Please design the strap that holds down the battery in a washing robot's control box. Two of them share the job, 400 a year in all.

Measure from the battery's middle and from the box floor. The pack weighs 7.5 kg and is 160 mm wide where the strap crosses it. The strap lies in a groove across the top, 26 mm wide, whose bottom is 83 mm above the floor and has a 1.5 mm chamfer where it meets each side of the pack. On each side an M5 stud stands 10 mm out of the floor, 96 mm from the middle. Electronics plates begin 112 mm from the middle, so stay inside that. The robot travels by van and may be tipped on its side or jolted; take three times the pack's weight, 220 N, over both straps. The box is sealed and dry, and the pack must come out with hand tools.

The strap has to reach over the pack, hold it down and locate it, so I fold a hat from one strip of 2 mm 5052. It is 25 mm wide and lies in the 26 mm groove, which stops the pack sliding lengthwise. Inside it is 161 mm wide, 0.5 mm clear of the pack on each side, and 83 mm high, so the top bears on the groove's bottom.

Each foot runs 26 mm out and ends 108.5 mm from the middle, short of the electronics plates. The holes are 6.6 mm on M5 studs: four bends add up their errors, and the play lets the feet drop on.

Thrown upward, the pack puts 55 N on each of the four legs. The stud is about 14.5 mm from the leg, and the foot bends most at the stud, where the hole leaves 18.4 mm of its width: 55 x 14.5 / 12.3 = 65 MPa, against about 193 at yield. A sideways jolt is to be tested.

It is laser-cut, tumbled and left bare, as the box is dry.

The part in OpenSCAD (millimetres):

```openscad
// Battery strap.

$fn = 96;
eps = 0.01;

SHEET_T = 2;
CLEAR_6 = 6.6;
BATTERY = [160, 320, 85];
STRAP_W = 25;
STRAP_FOOT = 26;
STUD_X = 96;
STRAP_SINK = 2;  // the straps lie in grooves of the battery's case

x = BATTERY[0] / 2 + SHEET_T + 0.5;
top = BATTERY[2] - STRAP_SINK + SHEET_T;
end = x + STRAP_FOOT;
spare = 10;  // the outline runs past the ends of the feet, which are cut square

// The area under the skin of the strap, with r as the inside radius of the bends.
module under_skin(t, r) {
    offset(r = -r) offset(delta = r)
        offset(r = r + t) offset(delta = -r - t)
            polygon([
                [-end - spare, -2 * spare], [-end - spare, t],
                [-x, t], [-x, top], [x, top], [x, t],
                [end + spare, t], [end + spare, -2 * spare]
            ]);
}

// The section of the folded sheet.
module folded(t, r) {
    intersection() {
        difference() {
            under_skin(t, r);
            offset(delta = -t) under_skin(t, r);
        }
        translate([-end, -1]) square([2 * end, top + 2]);
    }
}

module bore(at, d, depth) {
    translate([at[0], at[1], at[2] - eps])
        cylinder(d = d, h = depth + 2 * eps);
}

difference() {
    rotate([90, 0, 0])
        linear_extrude(STRAP_W, center = true)
            folded(SHEET_T, SHEET_T);
    for (s = [-1, 1])
        bore([s * STUD_X, 0, 0], CLEAR_6, SHEET_T);
}
```
